Users take the rotor off our bench centrifuge to wipe it, without tools. We need the piece they undo, 5,000 a year.

The rotor sits on a driven cone, and an M4 × 0.5 stud comes up through it, 3.7 mm above the rotor's top face. The piece must pull the rotor down onto the cone at a finger torque of about 80 N mm. It carries no drive torque. Caps of loaded tubes lean in on both sides, to 5.9 mm from the centre plane, about 5 mm above that face; the user removes the strips first. It spins at 5,500 rpm, so it must be true to the thread, and it is wiped with 70% ethanol.

A round cap nut is balanced by its shape, and turning it from bar in one set-up, thread included, keeps it true to the stud. Aluminium 6061-T6 is light at the top of a slender shaft, and anodising protects it from cleaning.

The diameter is 8 mm, which leaves at least 1.9 mm to the leaning caps. At that diameter 80 N mm takes about 10 N at the rim between two fingers, so the rim is finely knurled. The torque pulls the rotor down with roughly 80 / (0.2 × 4) = 100 N.

The height is 6 mm. The thread is 4.45 mm deep, so the nut seats on the rotor before the 3.7 mm stud runs out of thread. The drilled hole goes on to 5.2 mm to give the tap room, and leaves a closed top 0.8 mm thick that keeps liquid off the thread. The hole's floor must be cut flat, with a flat-ended drill or an end mill: the point of an ordinary 118° drill of 3.5 mm is 1.05 mm long and would come out through the top. The top edge has a 0.3 mm chamfer.

The model, in CadQuery:

```python
"""Rotor knob. A finely knurled cap nut that draws the rotor onto the hub's cone."""

import cadquery as cq

BREAK = 0.3
THREAD = 4
THREAD_PITCH = 0.5
TAP_DEPTH = 4.45
TAP_DRILL_DEPTH = 5.2
KNOB_D, KNOB_H = 8, 6

knob = (
    cq.Workplane("XY")
    .circle(KNOB_D / 2)
    .extrude(KNOB_H)
    .faces(">Z")
    .edges()
    .chamfer(BREAK)
)
knob = knob.cut(cq.Workplane("XY").circle((THREAD - THREAD_PITCH) / 2).extrude(TAP_DRILL_DEPTH))
knob = knob.cut(cq.Workplane("XY").circle(THREAD / 2).extrude(TAP_DEPTH))  # M4 x 0.5

result = knob
```
